A truck driver sets a robot's skid down on a cart and can't see the last few centimetres. Two guides on the cart's deck, 440 mm apart, must catch the skid when it comes down up to 20 mm aside, and then hold it in place.

Each guide enters a steel sleeve under the skid, 56 mm bore and 60 outside, whose end must seat flat on the deck round the guide. The deck is 6 mm steel and can be reached from below. An M10 x 70 bolt comes down the middle of the sleeve to hold the skid; the face under its head is 95 mm above the deck.

The robot's turning pushes each guide sideways with up to 2 kN. We build 160 a year.

To catch a 56 mm bore from 20 mm aside, the tip can be at most 16 mm across. That is the tip I use, still enough for an M10 thread with 3 mm round it. From there a cone widens to 55.4 mm, at 28 degrees to the axis, and ends in a straight land 8 mm high. The 0.6 mm of play lets the sleeve drop without jamming.

At 45 mm high, the guide meets the bolt's end, which stands 25 mm above the deck, with 20 mm of engagement. The thread is 24 deep.

A weld round the base would keep the sleeve off the deck. So a 20 x 12 mm spigot goes through the deck and is welded underneath, where 6 mm stands out. In shear 2 kN is only 6 MPa on it. The bolt asks more: drawn to 25 Nm, it pulls the guide up with about 12 kN. That is 40 MPa in the spigot, and 50 MPa in a weld that runs all round with a 4 mm throat, which S235 bears well. Don't go to the 50 Nm that an M10 of class 8.8 would take: the 6 mm deck would begin to yield between weld and sleeve.

The piece is round throughout, so it is turned from S235 bar.

CAD program (CadQuery, mm):

```python
"""Guide cone."""

import cadquery as cq

EDGE = 0.4
CONE_D = 55.4
CONE_TIP = 16
CONE_H = 45
CONE_LAND = 8
CONE_SPIGOT_D, CONE_SPIGOT_LENGTH = 20, 12
TAP, TAP_DEPTH, PITCH = 10, 24, 1.5
DRILL_D = TAP - PITCH
DRILL_DEPTH = TAP_DEPTH + 1.6 * PITCH

# its spigot is welded under the deck, so that the sleeve seats on a bare face
# a lead-in on each square outer corner
cone = (
    cq.Workplane("XZ")
    .polyline([
        (0, -CONE_SPIGOT_LENGTH),
        (CONE_SPIGOT_D / 2 - EDGE, -CONE_SPIGOT_LENGTH),
        (CONE_SPIGOT_D / 2, -CONE_SPIGOT_LENGTH + EDGE),
        (CONE_SPIGOT_D / 2, 0),
        (CONE_D / 2 - EDGE, 0),
        (CONE_D / 2, EDGE),
        (CONE_D / 2, CONE_LAND),
        (CONE_TIP / 2, CONE_H),
        (0, CONE_H),
    ])
    .close()
    .revolve(360, (0, 0, 0), (0, 1, 0))
)

# What the drill and tap take away.
bore = (
    cq.Workplane("XZ", origin=(0, 0, CONE_H))
    .polyline([
        (0, 0.2),
        (TAP / 2, 0.2),
        (TAP / 2, -TAP_DEPTH),
        (DRILL_D / 2, -TAP_DEPTH),
        (DRILL_D / 2, -DRILL_DEPTH),
        (0, -DRILL_DEPTH - 0.3 * DRILL_D),
    ])
    .close()
    .revolve(360, (0, 0, 0), (0, 1, 0))
)

result = cone.cut(bore)
```
